- Carries the camera head of a walking robot, and houses its lamp and radio.
- Datum: middle of the neck's back face at its foot; x forward, z up.
- Foot: a 4 mm plate that ends at x = 29, M3 clearance holes at (8, ±9), (22, ±9).
- Brace behind: M3 nuts at y = ±10, z = 57.
- Head: underside z = 116, M3 threads at (12, ±20). Its back has recesses 2.4 deep and 8.6 wide with M3 threads at y = ±31, z = 120.
- A 19 mm long 1/4-20 screw at (12.7, 0) enters the camera, whose thread starts 9 mm above the head's underside, by 4.5 mm.
- Lamp: 72 wide, 24 high, 25 deep, centre z = 72.5; M3 threads in its back at y = ±31, z = 63.5. Its lead comes down from the head at (18, -34).
- Radio: 50 wide, 16 high, 14 deep, with a stub aerial that stands 26 mm above it; its 5 mm cable comes from behind.
- Camera cable: 4 mm, tied to the outside of the left wall at (6, 45), z = 102.
- Front cover: 2 mm thick, held by four 2.2 mm tapping screws at y = ±24, z = 3.5 and 113.
- Load: 7 N any way at z = 151. Five yearly.

On its foot alone the neck would rock: 7 N x 151 mm over the 21 mm from its front edge to the rear screws pulls 50 N. The brace at z = 57 needs only 7 x 151 / 57 = 19 N, so the back wall is bolted there too.

The shape is a channel open to the front, 90 wide, 29 deep and 3 mm thick. It takes the lamp's 25 mm depth and lets lamp and radio go in from the front. Above the brace the bending is 7 x 94 = 660 N mm on about 1,340 mm3, or 0.5 MPa. Printed in PETG on its back, it has its layers along its height.

The top is 5.5 mm thick because 19 - 9 - 4.5 leaves just that for the camera's screw. The sole is 7 mm, for the M3 inserts, with three 8 mm holes that let a driver up to the head's screws. Two ears rise into the head's back and stop it from tipping. A slot behind admits the radio's cable, and an eye and two slots take cable ties.

CAD program (CadQuery, mm):

```python
"""Neck. Channel, open to the front, that holds the lamp and the radio."""

import cadquery as cq

M3_CLEAR = 3.4
INSERT_D = 4
TAP_PILOT = 1.9
TAP_DEPTH = 7.5
TIE_SLOT, TIE_PITCH, TIE_EYE = (3.4, 1.8), 5, (7, 3, 5)  # for cable ties 2.5 wide
FLANGE_Z = 16
HIP_Z = 63
FLOOR_Z = HIP_Z - FLANGE_Z
PROW_SCREWS = [(-10, 104), (10, 104)]
NECK_D = 29
NECK_W = 90
NECK_WALL = 3
NECK_SOLE = 7
NECK_TOP = 5.5
NECK_FEET, HEAD_FEET = [(8, -9), (8, 9), (22, -9), (22, 9)], [(12, -20), (12, 20)]
COVER_SCREWS = [(y, z) for y in (-24, 24) for z in (3.5, 113)]
HEAD_Z = 163
HEAD_BACK = 2.6
NECK_EARS, NECK_EAR_W, NECK_EAR_T = [(-31, 4), (31, 4)], 8, 2.4
DEPTH_CAMERA = (25, 90, 25)
TRIPOD_D = 6.35
TRIPOD_X = DEPTH_CAMERA[0] - 14.9  # the D435's tripod thread lies 14.9 behind its front
LAMP_SCREWS = [(-31, 110.5), (31, 110.5)]
NECK_TIE, LAMP_TIE = (6, 149), (-32, 150)  # camera cable on the left wall, lamp's lead inside the back
RADIO_SLOT = (-36, 95)


def tie_eye(place):
    """A bridge that stands on a face, for a tie round a lead that runs along its x."""
    plane = cq.Plane(place)
    opening = cq.Workplane(plane).box(TIE_SLOT[0], TIE_EYE[1], TIE_SLOT[1], centered=(True, True, False))
    return cq.Workplane(plane).box(*TIE_EYE, centered=(True, True, False)).cut(opening)


def tie_slots(place, wall):
    """Two slots through the wall behind a face, for a tie round a lead that runs along its x."""
    return cq.Workplane(cq.Plane(place)).rarray(1, TIE_PITCH, 1, 2).rect(*TIE_SLOT).extrude(-wall)


def neck_ears(base):
    """Two round-topped ears of the neck's back wall, which lie flush in the head's back."""
    r = NECK_EAR_W / 2
    outline = cq.Workplane("YZ")
    for y, z in NECK_EARS:
        outline = (
            outline.moveTo(y - r, base)
            .lineTo(y - r, base + z)
            .threePointArc((y, base + z + r), (y + r, base + z))
            .lineTo(y + r, base)
            .close()
        )
    return outline.extrude(NECK_EAR_T)


height = HEAD_Z - FLOOR_Z
tripod = (HEAD_BACK + TRIPOD_X, 0)

channel = (
    cq.Workplane("XY")
    .box(NECK_D, NECK_W - 2 * NECK_WALL, height - NECK_SOLE - NECK_TOP, centered=(False, True, False))
    .edges("|X")
    .fillet(2)
    .translate((NECK_WALL, 0, NECK_SOLE))
)
part = (
    cq.Workplane("XY")
    .box(NECK_D, NECK_W, height, centered=(False, True, False))
    .edges("|Z")
    .fillet(1)
    .cut(channel)
    .union(neck_ears(height))
)

back = cq.Workplane("YZ", origin=(0, 0, -FLOOR_Z))
back_screws = PROW_SCREWS + LAMP_SCREWS + [(y, HEAD_Z + z) for y, z in NECK_EARS]
part = part.cut(back.pushPoints(back_screws).circle(M3_CLEAR / 2).extrude(NECK_WALL))
part = part.cut(
    cq.Workplane("YZ", origin=(0, 0, -FLOOR_Z)).center(*RADIO_SLOT).slot2D(24, 10, 90).extrude(NECK_WALL)
)

# inserts, and ways for the driver up to the head's screws
part = part.cut(cq.Workplane("XY").pushPoints(NECK_FEET).circle(INSERT_D / 2).extrude(NECK_SOLE))
part = part.cut(cq.Workplane("XY").pushPoints(HEAD_FEET + [tripod]).circle(4).extrude(NECK_SOLE))

top = (0, 0, height)
lead_way = (  # way of the lamp's lead
    cq.Workplane("XY")
    .box(16, 12, NECK_TOP, centered=(True, True, False))
    .edges("|Z")
    .fillet(3)
    .translate((18, -34, height - NECK_TOP))
)
part = (
    part.cut(cq.Workplane("XY", origin=top).pushPoints(HEAD_FEET).circle(M3_CLEAR / 2).extrude(-NECK_TOP))
    .cut(cq.Workplane("XY", origin=top).pushPoints([tripod]).circle(TRIPOD_D / 2 + 0.2).extrude(-NECK_TOP))
    .cut(lead_way)
)

part = part.union(tie_eye(cq.Location((NECK_WALL, LAMP_TIE[0], LAMP_TIE[1] - FLOOR_Z), (0, 1, 0), 90)))
part = part.cut(
    tie_slots(cq.Location((NECK_TIE[0], NECK_W / 2, NECK_TIE[1] - FLOOR_Z), (1, 0, 0), -90), NECK_WALL)
)
part = part.cut(
    cq.Workplane("YZ", origin=(NECK_D, 0, 0)).pushPoints(COVER_SCREWS).circle(TAP_PILOT / 2).extrude(-TAP_DEPTH)
)

result = part
```
